Inside a desilting robot's trough, a bevel gearbox drives two screws. It needs a shield against stones from below.

Datum: the screws' axis, y to the rear, z up, x from the gearbox's middle. The trough's inner radius is 146 mm. Its back has rows of suction openings; between two rows a solid strip runs from 25° to 29° below the rear horizontal. The lower row ends at 45°; below it the trough is whole, and its floor lies at z −146. The gearbox's underside is at z −52, mainly from y −24 to 30. To fit or remove it, the gearbox is lowered by 12 mm and drawn out to the front. Paddles turn beyond x ±82.

A stone caught on the shield's front edge can bring the robot's whole thrust, 3,500 N to the rear. The part sits in abrasive slurry. 40 a year.

The shield has to hang on the trough without blocking its suction openings. A flat plate at z −71 to −66 meets the back of the trough exactly on the solid strip, so it is welded there and both rows stay open.

That height also leaves 14 mm under the gearbox. Lowered by 12 mm to come out, the gearbox still clears the plate by 2 mm.

The plate is 120 mm wide, which keeps 22 mm from the paddles on each side. It reaches 148 mm forward from the trough's back, to y −20, under most of the gearbox's flat underside.

It is 5 mm S235, laser cut with 3 mm corners and painted after welding. Straight along the plate, the 3,500 N thrust would be harmless: 3,500 / (120 × 5) = 6 MPa, and as a strut fixed at one end it would buckle only near 30 kN. A load from below at its front edge would be too much for the plate alone.

A round 100 mm stone on the trough's floor would meet the bare edge 25 mm above its own middle, and the thrust would lift that edge with 3,500 × tan 30° = 2,000 N. With a section modulus of 120 × 5² / 6 = 500 mm³, the plate would see 2,000 × 148 / 500 = 590 MPa at its weld, against a yield strength of 235 MPa; alone it holds only 0.8 kN. An 80 mm stone would wedge under it and lift with 6.3 kN.

So three upright 5 mm webs of S235 stand under the plate, at x 0 and ±50, from y −30 to 60. They leave gaps of 45 mm and start 10 mm ahead of the plate, so a stone too big for the gaps stops at the webs before it touches the plate's edge; the 100 mm stone stays 11 mm clear of it. The webs are welded to the plate first, then to the trough's floor from the front and the sides. If one web takes the whole thrust at its top, without help from the plate and with only its front 50 mm welded to the floor, it sees 3,500 × 75 / (5 × 50² / 6) = 126 MPa.

The gaps let through all that the 40 mm wide suction openings can pass. The webs end 43 mm short of the lower row, so sludge reaches it from the sides too.

CAD program (FreeCAD, mm):

```python
"""Gearbox rib: the shield under the gearbox, on three webs.

The origin is the middle of the plate's underside, which lies at x 0, y 53.8, z -71 from the screws' axis.
"""

import math
import FreeCAD as App
import Part
from FreeCAD import Vector

WALL = 5
TROUGH_R = 150
TROUGH_T = 4
RIB_Z = -71
RIB_FRONT = -20
GEARBOX_W = 124
WEB_X = (-50, 0, 50)
WEB_FRONT, WEB_REAR = -30, 60  # they start ahead of the plate, so that no stone lifts its edge

FLOOR_R = TROUGH_R - TROUGH_T
RIB_BACK = math.sqrt(FLOOR_R**2 - RIB_Z**2)
width = GEARBOX_W - 4
height = RIB_BACK - RIB_FRONT
t = WALL
corner = 3

# in y and z from the screws' axis; its foot follows the trough's floor
foot = [Vector(-WALL / 2, y, -math.sqrt(FLOOR_R**2 - y**2)) for y in (0, WEB_REAR / 2, WEB_REAR)]
outline = Part.makePolygon([
    foot[-1],
    Vector(-WALL / 2, WEB_REAR, RIB_Z),
    Vector(-WALL / 2, WEB_FRONT, RIB_Z),
    Vector(-WALL / 2, WEB_FRONT, -FLOOR_R),
    foot[0],
])
profile = Part.Wire([Part.Arc(*foot).toShape()] + outline.Edges)
web = Part.Face(profile).extrude(Vector(WALL, 0, 0))

plate = Part.makeBox(width, height, t, Vector(-width / 2, -height / 2, 0))
upright = [e for e in plate.Edges if e.BoundBox.ZLength > t / 2]
plate = plate.makeFillet(corner, upright)

webs = [web.translated(Vector(x, -(RIB_FRONT + RIB_BACK) / 2, -RIB_Z)) for x in WEB_X]

result = plate.multiFuse(webs).removeSplitter()
Part.show(result)
```
